Design the foot of a robot arm. Heights count from the plate it stands on.

- Below: four M8 threads on a 170 mm circle, the first at 45°, and two Ø8 dowels on the same circle at 0° and 180°, 7 mm high.
- Above: the first joint's Ø130.92 spigot hangs down from 86 to 69.5 mm. It has 24 radial M5 threads at 77.25 mm, the first at 7.5°, and a Ø3 clocking pin at 0° and 81.5 mm that stands out 1.5 mm. The turning housing round it is Ø150 and begins at 86 mm.
- The screw heads are covered by a rubber band 12.5 mm wide.
- A supply socket enters from the side: Ø20 hole, two M3 screws 30 mm apart.
- An M4 earth screw and a closed underside are needed.
- Peak moment 433 N m, in tilt or twist. IP54. 600 a year.

A hollow body with a side inlet would waste most of a billet, so I cast it in A356 and machine the seats. The inside is cored, because the pocket behind the inlet is an undercut. It leaves a 10 mm wall for the socket's M3 threads.

The body is 85.5 mm high, which leaves a 0.5 mm running gap. It flares from Ø150 to a Ø200 foot, 12 mm thick. The flare would cover the bolts, so four 19 mm flutes make room for washers and key. The Ø131 H7 socket has 9 mm of wall under the band's groove, enough for M5 countersinks.

One dowel enters a round hole and the other a slot that runs toward the centre. Both resist twist, but small errors in their spacing don't jam the foot. The earth screw has its own boss inside, and a 5 mm recess below takes a cover and its screw heads.

The part in build123d (millimetres):

```python
"""Base."""

from collections import namedtuple
from functools import cache
from math import cos, radians, sin
from build123d import *

SHOULDER_HEIGHT = 176.5
SLIP = 0.04
RUNNING_GAP = 0.5
LEAD_IN, EDGE_BREAK = 0.5, 0.3
Metric = namedtuple("Metric", "pitch head key clear sink")
METRIC = {2: Metric(0.4, 3.8, 1.5, 2.4, 4.2), 2.5: Metric(0.45, 4.5, 2, 2.7, 4.8), 3: Metric(0.5, 5.5, 2.5, 3.2, 5.9),
          4: Metric(0.7, 7, 3, 4.3, 7.4), 5: Metric(0.8, 8.5, 4, 5.3, 9), 6: Metric(1, 10, 5, 6.6, 11),
          8: Metric(1.25, 13, 6, 9, 14), 10: Metric(1.5, 16, 8, 11, 17.5)}
CSK_HEAD = 2.24  # ISO 10642, times the thread
Bolts = namedtuple("Bolts", "m length count circle start", defaults=[0])
Pin = namedtuple("Pin", "m length")
Bore = namedtuple("Bore", "at along d depth thread thread_depth pitch reamed flat countersink", defaults=[0, 0, 0, False, False, 0])
BAND_LAND = 2
BAND_GROOVE = 0.5
HEAD_SUNK = 0.1
SEAM_PIN, SEAM_PIN_Z, SEAM_PIN_OUT = Pin(3, 6), -4, 1.5


class Seam:
    def __init__(self, d, band, spigot, depth, m, length, count, play=SLIP):
        self.d, self.band, self.spigot, self.depth = d, band, spigot, depth
        self.m, self.length, self.count, self.play = m, length, count, play
        self.groove_r = d / 2 - BAND_GROOVE
        self.groove_end = BAND_LAND + band
        self.seat_r = self.groove_r - HEAD_SUNK
        self.countersink = CSK_HEAD * m + 2 * HEAD_SUNK
        self.screw_depth = BAND_LAND + band / 2
        self.angles = [(k + 0.5) * 360 / count for k in range(count)]


SHOULDER_SEAM = Seam(d=150, band=12.5, spigot=131, depth=16, m=5, length=16, count=24, play=2 * SLIP)
END_PLATE = 1
BEARING_W = 7
CARRIER_RIM = 6
CARRIER_HUB = 13
PILOT = 1.5
SHAFT_FLAT = 1
CAM_FLANGE = 2.5
SOCKET_LAND = 3
Circlip = namedtuple("Circlip", "floor groove thick wide")  # snap ring SW, without lugs
READ_HEAD = 2.5
AIR_GAP = 0.5
BELL_WALL = 6
BELL_ROOF = 3
BOARD = 1.6
BOARD_GAP = 4.5
CAP_PILLAR = 25


class Size:
    """One size of joint. Heights run from the housing's output face toward the cap."""

    def __init__(self, **sizes):
        self.__dict__.update(sizes)
        self.r = self.seam.d / 2
        self.dished = self.dish_depth > END_PLATE
        self.flange_z = self.out_z + self.boss_h
        self.shoulder_z = self.flange_z + self.flange_h
        self.carrier_z = self.shoulder_z + self.pilot_h
        self.stack_z = self.carrier_z + CARRIER_HUB + self.rotor_gap
        self.stator_z = self.stack_z - self.end_turn
        self.collar_z = self.stack_z - self.collar
        self.rear_bearing_z = self.stack_z + self.stack + self.end_turn + 1 + PILOT
        self.brake_z = self.rear_bearing_z + BEARING_W + PILOT
        self.bell_z = self.brake_z - PILOT
        self.sleeve_z = self.bell_z - CARRIER_RIM
        self.front_bearing_z = self.carrier_z + CARRIER_HUB - BEARING_W
        self.shaft_end = self.brake_z + self.brake_h + 3.5
        self.ring_z = self.shaft_end + 4.5
        self.head_z = self.ring_z + AIR_GAP
        self.roof_z = self.head_z + READ_HEAD + BELL_ROOF
        self.board_z = self.roof_z + BOARD_GAP
        self.boss_z = self.board_z + BOARD + CAP_PILLAR
        self.cam_z = self.carrier_z - 1 - self.cam_w
        self.shaft_tip = self.cam_z + CAM_FLANGE
        self.shaft_bore = self.tube_bearing_d - 2
        self.bearing_d = self.journal + 12
        self.seal_d = self.journal + 7
        self.rotor_bore = self.journal + 3
        self.ring_bore = self.hub_d - 2 * SHAFT_FLAT
        self.rear_pilot = self.stator_d - 3
        self.carrier_d = self.stator_d + 14
        self.mouth_d = self.gear_d + 3
        self.bell_bore = self.brake_d + 1
        self.bell_d = self.bell_bore + 2 * BELL_WALL
        self.head_d = self.ring_bore + 24
        self.cam_bolts = Bolts(2, 6, 6, (self.journal + self.shaft_bore) / 2)
        self.carrier_bolts = Bolts(3, 12, 4, self.stator_d + 7.5, 45)
        self.head_bolts = Bolts(2, 5, 2, self.head_d - 5, 90)
        self.pillars = Bolts(3, 8, 3, self.bell_bore + BELL_WALL, 30)
        self.bell_bolts = self.pillars._replace(length=self.bell_screw, start=90)


LARGE = Size(
    name="Large", seam=SHOULDER_SEAM, neck_z=90.5, neck=99, rim_z=152, top=198.5, wall=4.5, blend=10,
    squareness=2.6, edge=7, dish=0.8, dish_depth=4,
    gear=32, gear_d=142, boss_d=122, out_d=106, spline_d=81, pilot_d=100, out_z=2, boss_h=11, flange_h=31, pilot_h=8, race_h=17, cam_w=13, gear_seat=18.5,
    race_z=5, track_z=18, roller=5, spline_z=28, gear_bolts=Bolts(5, 40, 12, 132, 15), out_bolts=Bolts(8, 20, 8, 64), web=8, circlip=Circlip(39, 1.6, 1.5, 2.3),
    stator_d=96, rotor_d=68, stack=36, end_turn=5, rotor_gap=2, collar=1.5, journal=40, hub_d=38, tube_d=25, tube_bore=21, tube_stock=28, tube_bearing_d=32,
    brake_d=78, brake_h=21, brake_bolts=Bolts(3, 30, 3, 70, 90), bell_screw=35, board_d=108, bridge_y=20, heat_pad=(44, 9), lead_d=7, tube_tie_z=21,
    bearing="6808", tube_bearing="6705", watts=1000, motor_nm=3.8, brake_nm=4.5, rated=281, peak=433, tilt_nm=580, speed=150,
    gear_grams=3200, race_shares=(0.23, 0.2), stator_grams=900, rotor_grams=590, brake_grams=600)
FOOT_D, FOOT_H, FLUTE_W = 200, 12, 19
BASE_H = SHOULDER_HEIGHT - LARGE.neck_z - RUNNING_GAP
BASE_BOLTS = Bolts(8, 25, 4, 170, 45)
BASE_DOWELS, DOWEL_SLOT = Bolts(8, 14, 2, 170), 10  # one in a hole, one in a slot
EARTH_SCREW = Bolts(4, 8, 1, 118, 55)
EARTH_Z = 16
EARTH_BOSS = 12
BASE_BORE, COVER_D, COVER_SHEET, COVER_RECESS = 138, 156, 1.5, 5
COVER_BOLTS = Bolts(3, 8, 4, 148, 20)
INLET_Y, INLET_Z, INLET_PAD, INLET_WALL, INLET_BORE, INLET_SCREWS = 98, 34, 48, 10, 20, 30  # size 3A bulkhead housing


def polar(r, angle, z=0):
    return Vector(r * cos(radians(angle)), r * sin(radians(angle)), z)


def spots(bolts, z=0):
    return [polar(bolts.circle / 2, bolts.start + k * 360 / bolts.count, z) for k in range(bolts.count)]


def chamfered(profile):
    """The corners (r, z) of a turned profile; a third number is that corner's chamfer."""
    out = []
    for before, here, after in zip(profile[-1:] + profile[:-1], profile, profile[1:] + profile[:1]):
        corner = Vector(*here[:2])
        cut = [corner + (Vector(*p[:2]) - corner).normalized() * here[2] for p in (before, after)] if len(here) > 2 else [corner]
        out += [(p.X, p.Y) for p in cut]
    return out


def section(profile):
    with BuildSketch(Plane.XZ) as sketch:
        with BuildLine():
            Polyline(*chamfered(profile), close=True)
        make_face()
    return sketch.sketch


def make_ring(profile):
    with BuildPart() as ring:
        revolve(section(profile), Axis.Z)
    return ring.part


def annulus(bore, d, low, high):
    return [(bore / 2, low), (d / 2, low), (d / 2, high), (bore / 2, high)]


UP = Vector(0, 0, 1)
DOWN = Vector(0, 0, -1)
FROM_FLOOR = (Align.CENTER, Align.CENTER, Align.MIN)


def tapped(at, along, m, engaged, pitch=0):
    """A tapped hole for a screw that goes in by the engaged length."""
    pitch = pitch or METRIC[m].pitch
    thread = round(engaged + 1.6 * pitch, 1)
    return Bore(Vector(at), Vector(along), round(m - pitch + 0.001, 2 if m < 3 else 1), round(thread + 2.2 * pitch, 1), m, thread, pitch)


def cleared(at, along, m, depth, sink=0):
    """A clearance hole, and its counterbore if the head is sunk."""
    holes = [Bore(Vector(at), Vector(along), METRIC[m].sink, sink, flat=True)] if sink else []
    return holes + [Bore(Vector(at), Vector(along), METRIC[m].clear, depth)]


@cache
def hole_shape(d, depth, thread, thread_depth, countersink):
    mouth = [(d / 2, 0)]
    if thread:
        mouth = [(d / 2, thread_depth), (thread / 2, thread_depth), (thread / 2, 0)] if thread > d else mouth
    if countersink:
        mouth = [(d / 2, (countersink - d) / 2), (countersink / 2 + 0.05, -0.05)]
    return make_ring([(0, mouth[-1][1]), (0, depth), (d / 2, depth), *mouth])


def drill(holes):
    add([Plane(h.at, z_dir=h.along).location * hole_shape(h.d, h.depth, h.thread, h.thread_depth, h.countersink) for h in holes], mode=Mode.SUBTRACT)


def point(frame, *p):
    return (frame * Pos(*p)).position


def heading(frame, *v):
    return point(frame, *v) - frame.position


def carried(frame, holes):
    return [h._replace(at=point(frame, h.at), along=heading(frame, h.along)) for h in holes]


def socket_holes(seam):
    wall = seam.groove_r - seam.spigot / 2
    return [Bore(polar(seam.groove_r, a, -seam.screw_depth), polar(-1, a), METRIC[seam.m].clear, wall + 1, countersink=seam.countersink) for a in seam.angles]


def pin_slot(seam):
    """Mouth, round end, width and floor of the slot that takes the spigot's pin."""
    r = seam.spigot / 2
    return Vector(r - SEAM_PIN.m, 0), Vector(r + SEAM_PIN_OUT, 0), SEAM_PIN.m + SLIP, SEAM_PIN_Z - SEAM_PIN.m / 2 - 0.5


def cut_pin_slot(seam, frame):
    mouth, end, width, floor = pin_slot(seam)
    with BuildSketch(Plane(frame)) as slot:
        SlotCenterPoint(mouth, end, width)
    extrude(slot.sketch, floor, mode=Mode.SUBTRACT)


def cut_socket(seam, frame):
    r = seam.spigot / 2
    axis = Axis(frame.position, heading(frame, UP))
    bore = [(0, -seam.depth), (r, -seam.depth), (r, -LEAD_IN), (r + LEAD_IN + 1, 1), (0, 1)]
    rim = [(seam.d / 2 - EDGE_BREAK - 1, 1), (seam.d / 2 + 1, -EDGE_BREAK - 1), (seam.d / 2 + 1, 1)]
    for profile in (bore, rim, annulus(2 * seam.groove_r, seam.d + 8, -seam.groove_end, -BAND_LAND)):
        revolve(frame * section(profile), axis, mode=Mode.SUBTRACT)
    cut_pin_slot(seam, frame)
    drill(carried(frame, socket_holes(seam)))


def base_room(stock):
    """The cored inside, with a pocket behind the inlet and a boss for the earth screw"""
    land_r, land_z = SHOULDER_SEAM.spigot / 2 - SOCKET_LAND, BASE_H - SHOULDER_SEAM.depth - SOCKET_LAND
    with BuildPart() as room:
        revolve(section([(0, -stock), (BASE_BORE / 2, -stock), (BASE_BORE / 2 - 2, land_z - 8), (land_r, land_z), (land_r - 0.7, BASE_H + stock), (0, BASE_H + stock)]), Axis.Z)
        with BuildSketch(Plane.XZ), Locations((0, INLET_Z - 5)):
            RectangleRounded(INLET_PAD - 12, INLET_PAD - 12, 5)
        extrude(amount=INLET_WALL - INLET_Y)
        with BuildSketch(Plane.XY.offset(EARTH_Z - 1.5)):
            SlotCenterPoint(spots(EARTH_SCREW)[0] * 1.1, spots(EARTH_SCREW)[0], EARTH_BOSS)
        extrude(amount=EARTH_BOSS + 3, mode=Mode.SUBTRACT)
    return room.part


@cache
def base_casting(stock=0):
    r, band_z = SHOULDER_SEAM.d / 2, BASE_H - SHOULDER_SEAM.groove_end
    with BuildPart() as base:
        with BuildSketch(Plane.XZ):
            with BuildLine():
                Polyline((r + stock / 8, band_z), (r, BASE_H + stock), (0, BASE_H + stock), (0, -stock), (FOOT_D / 2 + stock / 20, -stock),
                         (FOOT_D / 2 - 0.5, FOOT_H - 2), (FOOT_D / 2 - 3, FOOT_H + 1))
                ThreePointArc((FOOT_D / 2 - 3, FOOT_H + 1), (r + 7, 42), (r + stock / 8, band_z))
            make_face()
        revolve(axis=Axis.Z)
        with BuildSketch(Plane.XY.offset(-stock)), Locations((0, INLET_Y - 15)):
            RectangleRounded(INLET_PAD + 4 + stock / 14, 36 + stock / 14, 4)
        with BuildSketch(Plane.XY.offset(INLET_Z + 19)), Locations((0, INLET_Y - 15)):
            RectangleRounded(INLET_PAD, 32, 4)
        loft()
        add(base_room(stock), mode=Mode.SUBTRACT)
    return base.part


def base_foot_holes():
    return ([h for p in spots(BASE_BOLTS) for h in cleared(p, UP, BASE_BOLTS.m, FOOT_H + 1)]
            + [Bore(p, UP, BASE_DOWELS.m + 0.02, BASE_DOWELS.length / 2 + 1, reamed=True) for p in spots(BASE_DOWELS)[:1]]
            + [h for p in spots(EARTH_SCREW, EARTH_Z) for h in (Bore(p + DOWN * 2, UP, EARTH_BOSS + 2, 2, flat=True), tapped(p, UP, EARTH_SCREW.m, EARTH_SCREW.length))]
            + [tapped(p, UP, 3, COVER_BOLTS.length - COVER_SHEET) for p in spots(COVER_BOLTS, COVER_RECESS)])


def dowel_slot():
    with BuildSketch() as slot, Locations(spots(BASE_DOWELS)[1]):
        SlotOverall(DOWEL_SLOT, BASE_DOWELS.m + SLIP)
    return slot.sketch


INLET = Pos(0, INLET_Y, INLET_Z) * Rot(-90, 0, 0)
INLET_BOLTS = Bolts(3, 10, 2, INLET_SCREWS)
INLET_FLANGE = 4


def base_inlet_holes():
    return carried(INLET, [Bore(Vector(), DOWN, INLET_BORE, INLET_WALL + 1)] + [tapped(p, DOWN, 3, INLET_BOLTS.length - INLET_FLANGE) for p in spots(INLET_BOLTS)])


with BuildPart() as base:
    add(base_casting())
    with BuildSketch(Plane.XY.offset(FOOT_H)):
        for p in spots(BASE_BOLTS):
            SlotCenterPoint(p * 1.3, p, FLUTE_W)
    extrude(amount=BASE_H, mode=Mode.SUBTRACT)
    with Locations(INLET):
        Box(2 * INLET_PAD, 2 * BASE_H, 10, align=FROM_FLOOR, mode=Mode.SUBTRACT)
    Cylinder(COVER_D / 2 + 0.3, COVER_RECESS, align=FROM_FLOOR, mode=Mode.SUBTRACT)
    extrude(dowel_slot(), BASE_DOWELS.length / 2 + 1, mode=Mode.SUBTRACT)
    cut_socket(SHOULDER_SEAM, Pos(0, 0, BASE_H))
    drill(base_foot_holes() + base_inlet_holes())

result = base.part
```
